The moving jaw of a scrap grapple has a cross plate 570 mm wide, 110 deep and 12.7 thick, with tines below it. Two ears rise square from its top and carry the jaw. Their outer faces stand 93.4 mm from the jaw's middle, and that middle, at the plate's top, is the datum.

Outside the ears the plate has only a tube under it, 76.2 mm wide, 50.8 high and 7.94 thick in the wall, welded in from tine to tine against twist. The outermost tine, 19 mm thick, sits at 264 mm. When it catches a load alone, it bends the plate with 4.1 kN square to its face. Please design the stiffener between ear and plate, one for each end.

The ear offers a flat face up to about 240 mm above the plate, where a pin collar begins. Scrap gets thrown at this area, so nothing should hook or trap it. Sixty a year.

The tine's force acts 171 mm outside the ear, so the joint there sees 0.7 kN m. A triangular gusset standing on the plate's middle line takes it. The tube would help, but it has the tine's twist to carry, so it isn't counted here. The gusset's depth is greatest where the bending is.

It is 12.7 mm S355, 135 mm high at the ear and 165 mm along the plate. Its inner corner is cut off, which leaves 120 mm to meet the ear. There the gusset alone is stressed to 0.7 × 10⁶ / (12.7 × 120² / 6), about 23 MPa. Toward the toe it runs out, but so does the lever. In the last 40 mm the plate could carry what is left by itself, at under 65 MPa.

The foot ends at 258 mm, over the inner edge of the outermost tine, so the force goes from tine to gusset almost directly. Toe and head end in 10 mm flats instead of points, which would burn away in welding. The sloping edge sheds scrap.

It is cut from plate and welded to ear and cross plate. The weld between those two runs through the gusset's inner corner, and a square corner would stand on it and not seat. So that corner is cut off by 15 mm each way. Once the gusset is on, the hole left there is welded shut, or wire would hook in it.

CAD program (FreeCAD, mm):

```python
"""Moving gusset. The origin is the corner between the ear's outer face and the plate's top, 93.4 mm from the jaw's middle; x runs outward along the plate, y up the ear and z through the thickness."""

import FreeCAD as App
import Part
from FreeCAD import Vector

T13 = 12.7
RIB_NOSE = 10
MOVING_GUSSET = (165, 135)
GUSSET_SNIPE = 15  # clears the weld between ear and plate


def outline(*nodes):
    """A face drawn anticlockwise round its nodes."""
    points = [Vector(x, y, 0) for x, y in nodes]
    return Part.Face(Part.makePolygon(points + points[:1]))


def gusset(foot, height, head, thickness):
    rib = outline((GUSSET_SNIPE, 0), (foot, 0), (foot, RIB_NOSE), (head, height), (0, height), (0, GUSSET_SNIPE))
    return rib.extrude(Vector(0, 0, thickness))


result = gusset(*MOVING_GUSSET, RIB_NOSE, T13)
Part.show(result)
```
